Requirements for the piece that joins two folding blades to a drone's motor:
- It sits on the motor's flat boss, 31 mm across. A pilot of 11.96 mm stands 3 mm out of the boss and centres it. Four M3 × 10 cap screws on a 23 mm circle hold it, with threads 9 mm deep below.
- Each blade turns on a steel bush of 7.97 mm, 19 mm from the shaft on opposite sides. An M4 screw runs down through the bush.
- A blade pulls outward with 1,260 N at 4,150 rpm. A plate above the blades takes half of it from the bush's top end; this piece takes the other half.
- The plate's underside is 9.5 mm above the face on which the blades' shims lie.
- Folded blades, whose necks are 17 mm wide, need a stop at about 107° from straight out.
- Nothing may rub on the shims, 14 mm across. Salt air. 400 a year.

The hard load is the blades' pull, and it must reach the hub through the bushes, not the screws. I mill the hub from 6061-T6 so that the bush seats, pilot bore and stops are cut in one piece. It is then anodised, since bare aluminium would pit in salt air beside the steel bushes and screws.

Each bush sits in an 8 mm recess, 1.5 mm deep, of which its chamfer leaves 1.2 mm bearing. Half the pull gives 630/(8 × 1.2) = 66 MPa. Outside the recess 3 mm of metal remains. Below it the M4 thread has 6.5 mm.

The body is 8 mm thick and diamond-shaped, 52 mm along the blades and 47 mm across. Two 8 mm posts stand 19 mm from the shaft on the short diagonal; a folded neck meets one at 107°. They end 0.2 mm below the plate, so the plate clamps the bushes and not the posts.

The M3 heads sink 4 mm deep, out of the blades' way. A chamfer leads the 12 mm bore on to the pilot.

The part in CadQuery (millimetres):

```python
"""Prop hub. z = 48 is the face of the motor's boss and z = 56 the face under the shims; x runs along the unfolded blades."""

import cadquery as cq

CLEAR = {2: 2.4, 2.5: 2.9, 3: 3.4, 4: 4.5}
BOSS_TOP = 48
PILOT_D = 12
HUB_TOP = 56
HUB_PCD = 23
HUB_SEAT = 52
BLADE_PIVOT = 19
BLADE_ROOT_T = 8
POST_D = 8
BUSH_D = 8
BUSH_SEAT = HUB_TOP - 1.5
BLADE_WASHER, BLADE_SPRING = (14, 8.2, 0.8), (14, 8.4, 0.7)  # outside, bore, fitted height: a shim under the blade, and over it a wave spring whose 60 N hold it folded
BLADE_Z = HUB_TOP + BLADE_WASHER[2] + BLADE_ROOT_T / 2
CLAMP_Z = BLADE_Z + BLADE_ROOT_T / 2 + BLADE_SPRING[2]
HUB_SEAT_D = 6
POST_TOP = CLAMP_Z - 0.2
LEAD_IN = 0.5

lobe = 7
tip = BLADE_PIVOT + POST_D / 2 - lobe + 0.5

hub = (
    cq.Workplane("XY", origin=(0, 0, BOSS_TOP))
    .polyline([(BLADE_PIVOT, 0), (0, tip), (-BLADE_PIVOT, 0), (0, -tip)])
    .close()
    .offset2D(lobe)
    .extrude(HUB_TOP - BOSS_TOP)
)

# pilot bore, with a 45 degree chamfer at its mouth
hub = (
    hub.faces(">Z")
    .workplane(origin=(0, 0, HUB_TOP))
    .hole(PILOT_D)
    .faces("<Z")
    .edges(cq.selectors.RadiusNthSelector(0))
    .chamfer(LEAD_IN)
)

# blade pivots and hub screws
hub = (
    hub.faces(">Z")
    .workplane(origin=(0, 0, HUB_TOP))
    .pushPoints([(-BLADE_PIVOT, 0), (BLADE_PIVOT, 0)])
    .cboreHole(4, BUSH_D, HUB_TOP - BUSH_SEAT)
    .faces(">Z")
    .workplane(origin=(0, 0, HUB_TOP))
    .polarArray(HUB_PCD / 2, 45, 360, 4)
    .cboreHole(CLEAR[3], HUB_SEAT_D, HUB_TOP - HUB_SEAT)
)

# stops for the folded blades
hub = (
    hub.faces(">Z")
    .workplane(origin=(0, 0, HUB_TOP))
    .pushPoints([(0, -BLADE_PIVOT), (0, BLADE_PIVOT)])
    .circle(POST_D / 2)
    .extrude(POST_TOP - HUB_TOP)
)

result = hub
```
